Between a robot's last joint and its tool flange sits a housing for a Ø61 circuit board. Measure outward from the joint's face, with angles seen from there. That face has a Ø62.96 pilot 3 mm long, eight M4 threads on 72 mm, the first at 22.5°, and a 3 mm dowel at radius 36, 180°; the joint is Ø90. The tool flange's like pilot and back lie at 53 mm, its dowel at 0°, and its eight M4 screws reach through to the joint. A Ø88/82 light ring, 3.8 mm thick, and a 3 mm wide lamp strip of Ø79 bore sit at the front. The sides take an M12x0.75 button (270°, 29 mm), two M10x0.75 sockets (90°, 26 and 41 mm), a 3 mm lamp (260°, 43 mm) and a camera bracket at 0°: two M4 screws 14 mm apart at 31 mm and a 9 mm lead hole at 41 mm. Bending reaches 204 N m. IP65; 500 yearly.

Nearly everything here is round, so I turn it from thick-walled 6061-T6 tube and drill the rest. A casting would still need both faces, the bore and every hole machined.

The body is Ø88 with a Ø63 bore. The 12.5 mm wall has room for the eight long screws and gives the button and sockets thread to hold in. The screw holes start at 22.5°, so the cross holes at 0°, 90° and 270° pass between them.

Both ends of the bore have a 1.4 mm chamfer, where a 1 mm O-ring lies round each pilot. Button and sockets get flat seats 0.8 mm deep, because their seals cannot close on a curved skin.

At the front, a rebate 4 mm deep takes the light ring, with a narrower step of Ø79 for the lamp strip. A 2.5 mm hole, leaning 20°, leads the strip's wires inside. It opens outside the front O-ring, so it is filled with clear silicone, which also seals the lamp; a silicone sleeve seals the camera's lead hole, and thread locker the bracket's two screws. A dowel hole at each end carries the joint's zero on to the tool.

The part in build123d (millimetres):

```python
"""End module. The joint's face is z = 0 and outward is -z, so the front lies at z = -53; the camera is toward +x."""

import functools
import math
from build123d import *

CLEARANCE = {2: 2.4, 2.5: 2.9, 3: 3.4, 4: 4.5, 5: 5.5, 6: 6.6, 8: 9, 10: 11, 14: 15.5}
MODULE = 88
MODULE_BORE = 63
MODULE_LENGTH = 53
MODULE_CIRCLE, MODULE_SCREWS = 72, 8
MODULE_CHAMFER = 1.4
LIGHT_RING_BORE = 82
LIGHT_RING_SEAT = 4
STRIP_SEAT = 79
STRIP_WIDTH = 3
STRIP_HOLE = 2.5
STRIP_HOLE_LEAN = 20
BUTTON_Z = 29
BUTTON_M = 12
PILOT_LAMP_Z, PILOT_LAMP, PILOT_LAMP_ANGLE = 43, 3, 260
PORT_Z = (26, 41)
PORT_M = 10
SPOT_DEPTH, BUTTON_SPOT, PORT_SPOT = 0.8, 15.5, 14  # flat seats for their seals
MODULE_DOWEL, MODULE_DOWEL_R = 3, 36
POD_Z = 54
NECK_SCREW_Y, NECK_SCREW_Z, NECK_HOLE, NECK_HOLE_Z = 7, 23, 9, 13


def polar(r, angle):
    return r * math.cos(math.radians(angle)), r * math.sin(math.radians(angle))


def around(count, start=0):
    return [start + k * 360 / count for k in range(count)]


def ring_of(r, angles, z, down=False):
    """Places on a circle round z, looking up or down."""
    return [Pos(*polar(r, a), z) * Rot(180 * down, 0, 0) for a in angles]


def radial(r, angle, z):
    """A place on a cylinder round z, looking outward."""
    return Rot(0, 0, angle) * Pos(r, 0, z) * Rot(0, 90, 0)


def section(*corners):
    """A half section to revolve. Corners are (r, z) or (r, z, fillet); a list of (r, z) is a smooth curve."""
    with BuildSketch(mode=Mode.PRIVATE) as sketch:
        with BuildLine():
            ends = [(c[0], c[-1]) if isinstance(c, list) else (c[:2], c[:2]) for c in corners]
            for corner, (_, end), (start, _) in zip(corners, ends, ends[1:] + ends[:1]):
                if isinstance(corner, list):
                    Spline(corner)
                if math.dist(end, start) > 1e-6:
                    Line(end, start)
        make_face()
        for r, z, radius in (c for c in corners if isinstance(c, tuple) and len(c) == 3):
            fillet(sketch.vertices().sort_by_distance((r, z, 0))[0], radius)
    return Plane.XZ * sketch.sketch


@functools.cache
def stepped_hole(*steps):
    """What a hole takes away below its mouth: steps of (diameter, depth)."""
    tops = [0] + [depth for _, depth in steps]
    with BuildPart() as hole:
        revolve(section((0, 0), *[(d / 2, -z) for (d, depth), top in zip(steps, tops) for z in (top, depth)], (0, -tops[-1])), Axis.Z)
    return hole.part


def reamed_hole(d, depth):
    return stepped_hole((d, depth), (round(d - 0.2, 1), depth + 0.6))


def holes(hole, places):
    return [place * hole for place in places]


MODULE_ANGLES = around(MODULE_SCREWS, 22.5)
MODULE_WALL = (MODULE - MODULE_BORE) / 2
STRIP_LEAD = radial(STRIP_SEAT / 2, 180, 1.9 - MODULE_LENGTH) * Rot(0, STRIP_HOLE_LEAN, 0)


def module_outlines():
    """(r, z) of the end module from its front: outside, and bore."""
    r, bore, front = MODULE / 2, MODULE_BORE / 2, -MODULE_LENGTH
    seat, strip = LIGHT_RING_BORE / 2 - 0.1, front + STRIP_WIDTH + 0.3
    return ([(STRIP_SEAT / 2, front), (STRIP_SEAT / 2, strip), (seat, strip), (seat, front + LIGHT_RING_SEAT), (r, front + LIGHT_RING_SEAT), (r, 0)],
            [(bore + MODULE_CHAMFER, front), (bore, front + MODULE_CHAMFER), (bore, -MODULE_CHAMFER), (bore + MODULE_CHAMFER, 0)])


outside, bore = module_outlines()
r, through = MODULE / 2, MODULE_WALL + 2
with BuildPart() as module:
    revolve(section(*outside, *bore[::-1]), Axis.Z)
    cuts = holes(stepped_hole((CLEARANCE[4], MODULE_LENGTH)), ring_of(MODULE_CIRCLE / 2, MODULE_ANGLES, 0))
    cuts += holes(reamed_hole(MODULE_DOWEL + 0.03, 4.5), ring_of(MODULE_DOWEL_R, [180], 0))
    cuts += holes(reamed_hole(MODULE_DOWEL, 4), ring_of(MODULE_DOWEL_R, [0], -MODULE_LENGTH, down=True))
    cuts += [radial(r, 270, -BUTTON_Z) * stepped_hole((BUTTON_SPOT, SPOT_DEPTH), (BUTTON_M, through)), radial(r, PILOT_LAMP_ANGLE, -PILOT_LAMP_Z) * stepped_hole((PILOT_LAMP, through))]
    cuts += [radial(r, 90, -z) * stepped_hole((PORT_SPOT, SPOT_DEPTH), (PORT_M, through)) for z in PORT_Z]
    cuts += [STRIP_LEAD * Pos(0, 0, 1) * stepped_hole((STRIP_HOLE, MODULE_WALL))]
    cuts += [radial(r, 0, NECK_HOLE_Z - POD_Z) * stepped_hole((NECK_HOLE, through))]
    cuts += [Pos(0, y, 0) * radial(r, 0, NECK_SCREW_Z - POD_Z) * stepped_hole((4, through + 1)) for y in (-NECK_SCREW_Y, NECK_SCREW_Y)]
    add(cuts, mode=Mode.SUBTRACT)

result = module.part
```
